A polypropylene pump housing has two side passages whose mould cores leave a hole at the outer end. Each hole must be closed for good. It is round, 7 mm across at the mouth and 6.9 mm at its floor, 4 mm deep. There it steps down to the 6 mm passage, which must stay open.

Seawater or mild chemicals at up to 45 C press on the closure from inside with 1.7 bar. Nobody will ever need to open it again, and nothing should stand proud of the housing's side. Two go into every pump, so we need 40,000 a year.

The closure is permanent and must resist what the housing resists, so the plug is moulded in the same polypropylene and welded in ultrasonically. A shear joint round its side melts plug and hole together, with no seal or adhesive to age. The load is small: 1.7 bar on a 7 mm circle is about 6.5 N.

After welding, the plug fills the hole: 7 mm across at the outer end, drafted to 6.9 mm, and 4 mm long. It ends on the step, clear of the passage and flush with the housing. A 0.25 mm chamfer on the inner end helps it find the hole.

The program draws the plug as it is moulded, before welding. Moulded at its welded size, the plug would slip into the hole with nothing to melt, and the shear joint would not form. So the outer 2 mm of the plug's side stands out by 0.2 mm all round, and is 7.4 mm across. The inner 2 mm has the welded size and guides it in. Any flash at the mouth is trimmed flush.

The outer end has a recess, 4 mm across and 2 mm deep. It leaves 1.7 mm of wall round it and 2 mm of floor, so the small part cools evenly instead of sinking in the middle.

CAD program (CadQuery, mm):

```python
"""Tap plug."""

from math import radians, tan
import cadquery as cq

DRAFT = 0.6
LEAD_IN = 0.5
PLUG_D, PLUG_RECESS = 7, 4
PLUG_L = 4
WELD, WELD_L = 0.2, 2  # the shear joint: what melts all round, and how far in from the outer end


def lean(depth, angle=DRAFT):
    """How far a drafted wall leans over its depth."""
    return depth * tan(radians(angle))


def core_pin(diameter, length):
    """A drafted round, widest at its foot."""
    return cq.Workplane(
        obj=cq.Solid.makeCone(diameter / 2, diameter / 2 - lean(length), length)
    )


plug = (
    core_pin(PLUG_D, PLUG_L)
    .faces(">Z")
    .edges()
    .chamfer(LEAD_IN / 2)
    .union(core_pin(PLUG_D + 2 * WELD, WELD_L))
    .cut(core_pin(PLUG_RECESS, PLUG_L / 2))
)

result = plug
```
